Two bars tie the side walls of a tug's U-shaped chassis. The upper one carries the hinge of a lifting platform, the lower one the feet of its two cylinders. Datum: the middle of the bar's axis.

- Fits between two walls whose inner faces are 776 mm apart.
- Takes two forks of welded lugs, centred 295 mm either side of the middle. Their pin axes lie 150 mm behind the bar's axis.
- Worst load at each upper fork: 80 kN rearward and 24 kN down.
- Height free at the upper bar: 120 mm.
- The lower bar stands on the chassis floor.
- Both bars are to be alike; 80 a year.
- Outdoor use; the inside can't be painted.

Each fork sits only 93 mm from a wall, so bending stays moderate: 80 kN × 93 mm is 7.4 kN m one way, and 24 kN adds 2.2 kN m the other. The downward load also twists the bar, with 24 kN × 150 mm = 3.6 kN m. Twist rules out an open channel and points to a closed section.

A square tube of S355, 100 × 100 × 8 mm, fits the height. Both bendings together reach about 130 MPa, and the twist adds roughly 27 MPa of shear (3.6 kN m over twice the enclosed area times the wall).

The tube is sawn square to 776 mm, and the walls close its ends. One 6 mm hole at mid-length lets hot air escape while those ends are welded. It faces down in the upper bar; in the lower one the floor would cover it there, so that bar is turned with the hole to the front. Left open, the hole would let water into the unpainted inside, so it is closed with a sealed plug once the bars have cooled. There is no other machining, so upper and lower bars are the same piece.

The part in OpenSCAD (millimetres):

```openscad
// Crossbar, along z from one end at z = 0; the brief's datum, the middle of its axis, is at z = 388. The vent is in the -y face.

$fn = 96;

BAY = 388;
BAR = 100;
BAR_WALL = 8;

module oblong(w, l, radius) {
    offset(r = radius)
        square([w - 2 * radius, l - 2 * radius], center = true);
}

// Hollow section along z from 0, w along x. The vent lets the air out in welding.
module box_tube(w, h, wall, length) {
    difference() {
        linear_extrude(length)
            difference() {
                oblong(w, h, 2 * wall);
                oblong(w - 2 * wall, h - 2 * wall, wall);
            }
        translate([0, 0, length / 2])
            rotate([90, 0, 0])
                translate([0, 0, h / 2 - wall - 1])
                    cylinder(d = 6, h = wall + 2);
    }
}

box_tube(BAR, BAR, BAR_WALL, 2 * BAY);
```
